An 8 mm lead screw slides up and down beside a mast and needs steadying at the top; two caps a year do this. The datum is the screw's axis at the upper face of the mast's 5 mm top plate. M5 threads under that plate lie at (38, 34) and (65, 51) mm, and a 16 mm wide arm of the plate ends round the first. Two screw heads, 8.5 mm wide and 5 mm high, stand on the plate at (65, 71) and (85, 51). A collar on the screw, 16 mm in diameter and 8 mm high, must land 13 mm below the datum, with up to 450 N. An inductive switch, 6.5 x 30 mm with 2 mm range, has to sense the collar just before it lands. A gyro module, 24 x 32 x 12 mm with two M4 threads 20 mm apart, hangs at (83, 14), sheltered from drips. The screw and collar rise freely past everything, by 180 mm from the landing.

Guide, stop, switch seat and roof in one piece would be awkward to mill, and two a year don't pay for a mould. I print it in PA12.

A 30 mm wide, 26 mm high beam runs from the screw over both threads. The stop's 450 N acts 51 mm beyond the first screw, so the beam sees 23 N m there. Beside the 10.6 mm screw well that is about 10 MPa, low for PA12. A skirt reaches 23 mm below the datum and straddles the plate's arm with 0.3 mm play.

In the skirt an 8.6 mm bore guides the screw over 10 mm. Above it a 19 mm well receives the collar. If the well ended at the beam's top, its open mouth could crush a finger: the collar comes down into it with up to 450 N and 1.5 mm of room all round. So the well runs on upward in a tube, 25 mm outside, to 165 mm above the datum. The collar's underside rises to 167 mm, so at most 2 mm opens under it, and its set screw can still be reached there. The collar is therefore fitted with the screw wound right up. The switch is glued into a 12 mm boss that enters the well from the side.

Two 18 mm legs carry a 5 mm roof at 60 mm, with the gyro beneath. The screws sit deep in the legs on 4 mm feet. A small upright tab stands on the roof.

The part in build123d (millimetres):

```python
"""Mast cap. z = 0 is the top plate's upper face; the screw's axis, the brief's datum, stands at x = -515, y = -56."""

from build123d import *

PROFILE = 20
GROOVES = (-PROFILE / 2, PROFILE / 2)  # the M5 threads in the mast's column, from its middle
CLEAR = {3: 3.4, 4: 4.5, 5: 5.5, 6: 6.6}
WASHER = {5: (5.3, 10, 1), 6: (6.4, 12, 1.6)}  # ISO 7089: bore, outside, thickness
CHAMFER = 0.5
SLEEVE_BOND = 0.2  # room for glue round the switch, on the diameter
PRINT_PLAY = 0.3  # round all that goes into a printed piece
PLATE_CORNER = 4
GYRO_AT = (-432, -42)
GYRO_PITCH = 20


def fixings(place, pitch):
    return [(place[0], place[1] + way * pitch / 2) for way in (-1, 1)]


MAST_TOP = 650
COLUMN_AT = (-440, 5)
COLUMN_PORTS = [(COLUMN_AT[0] + x, COLUMN_AT[1] + y) for x in GROOVES for y in GROOVES]
RODS = [(-477, -22), (-484, 45), (-396, -33)]
SCREW_AT = (-515, -56)
TOP_T = 5
TOP_ARM = 16
CAP_Z = MAST_TOP + TOP_T
CAP_H, CAP_T = 60, 5  # the cap steadies the lead screw, ends its travel, and carries the lower limit switch and the gyro
CAP_X, CAP_Y = (-504, -400), (-62, 26)
CAP_LEGS, CAP_LEG_D, CAP_FOOT = [RODS[0], COLUMN_PORTS[0]], 18, 4
CAP_TAB = (CAP_T, 30, 22)
CAP_SHOE_W, CAP_SHOE_H, CAP_SKIRT = 30, 26, 23
CAP_GUIDE_L, CAP_WELL_D = 10, 19  # the screw's guide, and the well above it that the stop collar sinks into
CAP_TUBE_D, CAP_TUBE_H = 25, 165  # the well runs up in this tube to 2 below the raised collar, so that no finger gets under it
SCREW_D = 8
CAP_LAND = CAP_Z - CAP_SKIRT + CAP_GUIDE_L
PROBE, PROBE_Z, PROBE_BOSS = (6.5, 30), 4, (12, 28)  # the lower limit switch, its height over the collar's landing, and its seat; it trips 3 before the stop
UP = (Align.CENTER, Align.CENTER, Align.MIN)
DOWN = (Align.CENTER, Align.CENTER, Align.MAX)
Y = Vector(0, 1, 0)
Z = Vector(0, 0, 1)


def at(x, y, z, way=Z, along=None):
    """A place whose own z points along way, and its own x along along."""
    return Location(Plane((x, y, z), x_dir=along, z_dir=way))


def bore(d, depth):
    Cylinder(d / 2, depth, align=DOWN, mode=Mode.SUBTRACT)


def mouths(builder, d, z):
    """The edges of all holes of this diameter at this height."""
    return [e for e in builder.edges().filter_by(GeomType.CIRCLE) if abs(2 * e.radius - d) < 0.005 and abs(e.arc_center.Z - z) < 0.005]


def panel(xs, ys, corner, holes):
    """A rounded rectangle with holes, given as {diameter: places}."""
    with BuildSketch() as sketch:
        with Locations((sum(xs) / 2, sum(ys) / 2)):
            RectangleRounded(xs[1] - xs[0], ys[1] - ys[0], corner)
        for d, places in holes.items():
            with Locations(*places):
                Circle(d / 2, mode=Mode.SUBTRACT)
    return sketch.sketch


def strap(start, end, width):
    """A round-ended strip between two centres."""
    with BuildSketch() as sketch:
        SlotCenterPoint((Vector(start) + Vector(end)) / 2, end, width)
    return sketch.sketch


land = CAP_LAND - CAP_Z
probe = at(*SCREW_AT, land + PROBE_Z, Y)
with BuildPart() as cap:
    extrude(strap(SCREW_AT, CAP_LEGS[1], CAP_SHOE_W), amount=CAP_SHOE_H)
    extrude(strap(SCREW_AT, (Vector(SCREW_AT) + Vector(CAP_LEGS[1])) / 2, CAP_SHOE_W), amount=-CAP_SKIRT)
    extrude(strap(COLUMN_AT, RODS[0], TOP_ARM + 2 * PRINT_PLAY), amount=-CAP_SKIRT, mode=Mode.SUBTRACT)  # the skirt straddles the top plate's arm
    with BuildSketch(Plane.XY.offset(CAP_H)):
        add(panel(CAP_X, CAP_Y, 2 * PLATE_CORNER, {CLEAR[4]: fixings(GYRO_AT, GYRO_PITCH)}))
    extrude(amount=-CAP_T)
    with Locations(*CAP_LEGS):
        Cylinder(CAP_LEG_D / 2, CAP_H, align=UP)
    with Locations((CAP_X[0], CAP_Y[1] - 2 * PLATE_CORNER, CAP_H)):
        Box(*CAP_TAB, align=(Align.MIN, Align.MAX, Align.MIN))
    fillet(cap.edges().filter_by(Axis.X).group_by(Axis.Z)[-1], PLATE_CORNER)
    with Locations(*[(x, y, CAP_H) for x, y in CAP_LEGS]):
        CounterBoreHole(CLEAR[5] / 2, WASHER[5][1] / 2 + PRINT_PLAY, CAP_H - CAP_FOOT, depth=CAP_H)
    with Locations(probe):
        Cylinder(PROBE_BOSS[0] / 2, PROBE_BOSS[1], align=UP)
        Cylinder((PROBE[0] + SLEEVE_BOND) / 2, PROBE_BOSS[1], align=UP, mode=Mode.SUBTRACT)
    with Locations(SCREW_AT):
        Cylinder(CAP_TUBE_D / 2, CAP_TUBE_H, align=UP)
    with Locations((*SCREW_AT, CAP_TUBE_H)):
        bore(CAP_WELL_D, CAP_TUBE_H - land)
        bore(SCREW_D + 2 * PRINT_PLAY, CAP_TUBE_H + CAP_SKIRT)
    chamfer(mouths(cap, CAP_WELL_D, CAP_TUBE_H) + mouths(cap, SCREW_D + 2 * PRINT_PLAY, -CAP_SKIRT), 2 * CHAMFER)

result = cap.part
```
